The lifting arm of a glazing robot and the foot of its hydraulic cylinder each turn on a 40 mm pin. Each pin rests in two upright steel plates, 12 mm thick, with inner faces 110 mm apart. Design the bearing place for the pin in one plate; there are four per machine, 600 a year.

Between the plates, the arm's boss or the cylinder's eye has 1 mm of play to each inner face. Outside, a 56 mm cap or the pin's head lies against the plate. The plate's edge is at least 42 mm from the pin's axis. The pin is kept from turning, so nothing rotates in your part.

The cylinder can push with 50 kN, shared by two plates. Both bores on a pin must line up once the frame is welded.

A hole cut in the plate before welding would not stay in line with its partner. So each plate gets a turned ring of S355 tube, welded in and then bored to size.

The ring is 56 mm outside and is turned to 38 mm inside. Turned to 40 mm, it would leave nothing to bore once it is welded in. In the welded frame, both rings on a pin are bored to 40 mm in line, and the edges of their bores are broken. The 8 mm wall that is left keeps the weld away from the bore. The ring is 12 mm long, exactly the plate's thickness, and its welds are dressed flush, because the boss or eye beside it has only 1 mm of play and the cap must lie flat outside.

Each ring takes 25 kN. The bore's edges are broken by 0.5 mm, which leaves 11 mm of bore: 25,000 / (40 × 11) = 57 MPa, low for a pin that does not turn. For the same reason it needs no bush.

Both outer edges have a chamfer of 4 mm at 45° for the weld to fill. If they were broken by only 0.5 mm, dressing the welds flush would take nearly all of them away. The chamfer still ends 4 mm from the finished bore. The two welds carry the load at 25,000 / (2 × 4 × π × 56) = 18 MPa.

The part in CadQuery (millimetres):

```python
"""Post ring, as turned. Its welds are dressed flush, and then it is bored to the pin's size in the frame."""

import cadquery as cq

PLATE = 12
POST_PIN_D, POST_RING_D = 40, 56
BORE_STOCK = 2  # on the diameter, bored away in the welded frame

outside = POST_RING_D
inside = POST_PIN_D - BORE_STOCK
length = PLATE
edge = 4  # on the outside only, for the weld to fill

result = (
    cq.Workplane("XY")
    .circle(outside / 2)
    .extrude(length)
    .edges("%CIRCLE")
    .chamfer(edge)
    .faces(">Z")
    .workplane()
    .hole(inside)
)
```
